This is the floor and both sides of the closed box that hangs in an orchard cart's frame and holds its battery and switchgear, 50 a year. From the box's middle, it hangs on two beams centred at x = ±270 mm, 500 mm apart inside, by M6 screws at y = ±200; end walls close it at y = ±245, a 508 x 534 mm lid is screwed down with M5 at x = ±243, y = ±70 and ±210, and the 14 kg battery (380 x 200 x 140 mm, centred at y = -104) is strapped down with M6 at x = ±120, y = -225 and +17, with screwed-down switchgear and a circuit board behind it. Three 12 mm cables leave each side at y = -185, 125 and 205, between 45 and 145 mm below the beams' tops; nothing may hang lower than 210 mm below them, and rain and hosing must stay out.

One folded sheet gives floor, sides and hanging wings without a seam between them. I take 2 mm 5052, which bends without cracking and welds to the end walls. Four bends make a trough 464 mm wide and 192 high, with 18 mm free to each beam. The upper bends are rounded by 4 mm outside, which leaves a groove beside the rim of each end wall. Left open, it would let water in under the lid's seal. So once the walls are welded in, I have these four corners filled with weld and dressed flat, which gives the seal an even face all round.

The wings reach to x = ±288. They carry the lid's screws on an inner row and the hanging screws on an outer row, so the lid comes off while the tray stays hung. It is 534 mm long, as long as the lid.

Floor holes are sized for closed press-in nuts and standoffs, so no screw opens a path for water, and a bead of sealant round each closes the pressed seam. They are drilled in a jig after bending. Each side has three 20.4 mm holes for M20 cable glands, 95 mm above the floor's underside, which lets the cables out below the upper beams. The piece is too large for the tumbler, so a chamfer mill breaks its open edges by 0.4 mm. That includes the wings' lower edges along x = ±288 and round the four corners, because fingers lift the tray just there and a sharp edge would cut them. The weld that fills the grooves beside the end walls and the sealant round the floor's nuts and standoffs aren't drawn.

The part in FreeCAD (millimetres):

```python
"""Tray."""

import FreeCAD as App
import Part
from FreeCAD import Vector

PAD_R = 6
FRAME_X = 270
TUB_W = 464
TUB_L = 490
TUB_H = 192
TUB_T = 2
TUB_BEND = 2
TUB_LIP = 22
TUB_WING = FRAME_X + 18
TUB_BOLT_Y = 200
LID_L = TUB_L + 2 * TUB_LIP
LID_SIDE_YS = (-210, -70, 70, 210)
LID_SIDE_HOLES = [(s * (TUB_W + TUB_LIP) / 2, y) for s in (-1, 1) for y in LID_SIDE_YS]
PANEL_PLAY = 0.4  # round what is screwed into a laser-cut hole
GLAND_HOLE, PORT_Z, GLAND_YS = 20 + PANEL_PLAY, 95, (-185, 125, 205)  # from the tub's floor and middle
BATTERY_L = 200
BATTERY_Y = -104
STRAP_X = 120
STRAP_T = 2
BATTERY_PLAY = 4
STRAP_HALF = BATTERY_L / 2 + BATTERY_PLAY + STRAP_T
STRAP_HOLE_Y = STRAP_HALF + 15
SWITCHGEAR = {"Main fuse-1": (-160, 62, 110), "Contactor-1": (-54, 90, 68), "Contactor-2": (54, 90, 68), "Safety relay-1": (162, 80, 104), "Converter-1": (-165, 160, 88),
              "Precharge resistor-1": (10, 150, 48)}  # x, y, screws apart
BOARD_HOLES = (90, 60)
BOARD_AT = (125, 180)
WIDE = {5: 5.8, 6: 7, 8: 10}  # ISO 273 coarse, where bent or welded pieces meet
CLINCH_HOLE = {3: 4.2, 4: 5.4, 5: 6.4, 6: 8.7}
EDGE_BREAK = 0.4  # on cut edges that a hand meets, where the piece is too large to tumble


def grid(dx, dy):
    return [(sx * dx / 2, sy * dy / 2) for sx in (-1, 1) for sy in (-1, 1)]


SWITCHGEAR_HOLES = [(x + s * apart / 2, y) for x, y, apart in SWITCHGEAR.values() for s in (-1, 1)]
STRAP_HOLES = [(x, BATTERY_Y + y) for x, y in grid(2 * STRAP_X, 2 * STRAP_HOLE_Y)]
BOARD_POSTS = [(BOARD_AT[0] + x, BOARD_AT[1] + y) for x, y in grid(*BOARD_HOLES)]

TRAY_FLOOR_HOLES = [(*p, CLINCH_HOLE[4]) for p in SWITCHGEAR_HOLES] + [(*p, CLINCH_HOLE[6]) for p in STRAP_HOLES] + [(*p, CLINCH_HOLE[3]) for p in BOARD_POSTS]
TRAY_WING_HOLES = [(*p, CLINCH_HOLE[5]) for p in LID_SIDE_HOLES] + [(*p, WIDE[6]) for p in grid(2 * FRAME_X, 2 * TUB_BOLT_Y)]


def tray_section():
    """The section of the sheet with sharp bends, at the tray's -y end."""
    outer, inner, under = TUB_W / 2, TUB_W / 2 - TUB_T, TUB_H - TUB_T
    points = [(-TUB_WING, TUB_H), (-inner, TUB_H), (-inner, TUB_T), (inner, TUB_T), (inner, TUB_H), (TUB_WING, TUB_H),
              (TUB_WING, under), (outer, under), (outer, 0), (-outer, 0), (-outer, under), (-TUB_WING, under)]
    return Part.Face(Part.makePolygon([Vector(x, -LID_L / 2, z) for x, z in points + points[:1]]))


part = tray_section().extrude(Vector(0, LID_L, 0))

# The bends, inside and outside
for radius, levels in ((TUB_BEND, (TUB_T, TUB_H - TUB_T)), (TUB_BEND + TUB_T, (0, TUB_H))):
    bends = [e for e in part.Edges
             if abs(e.CenterOfMass.y) < 1 and abs(e.CenterOfMass.x) < TUB_W / 2 + 1 and e.Length > LID_L - 1
             and min(abs(e.CenterOfMass.z - level) for level in levels) < 0.01]
    part = part.makeFillet(radius, bends)

# The wings' corners
corners = [e for e in part.Edges
           if abs(e.CenterOfMass.x) > TUB_WING - 0.01 and abs(e.CenterOfMass.y) > LID_L / 2 - 0.01]
part = part.makeFillet(PAD_R, corners)

# The upper and lower edges all round the sheet, without the short upright ones beside the rounded corners
rim = [e for e in part.Edges
       if (abs(e.CenterOfMass.x) > TUB_WING - PAD_R or abs(e.CenterOfMass.y) > LID_L / 2 - PAD_R)
       and e.Length > TUB_T + 0.1]
part = part.makeChamfer(EDGE_BREAK, rim)

holes = [Part.makeCylinder(d / 2, TUB_T, Vector(hx, hy, z))
         for z, places in ((0, TRAY_FLOOR_HOLES), (TUB_H - TUB_T, TRAY_WING_HOLES))
         for hx, hy, d in places]
holes += [Part.makeCylinder(GLAND_HOLE / 2, TUB_W, Vector(-TUB_W / 2, y, PORT_Z), Vector(1, 0, 0)) for y in GLAND_YS]
part = part.cut(holes)

# The weld that fills the corners beside the end walls, and the sealant round the floor's nuts and standoffs, aren't drawn
result = part
Part.show(result)
```
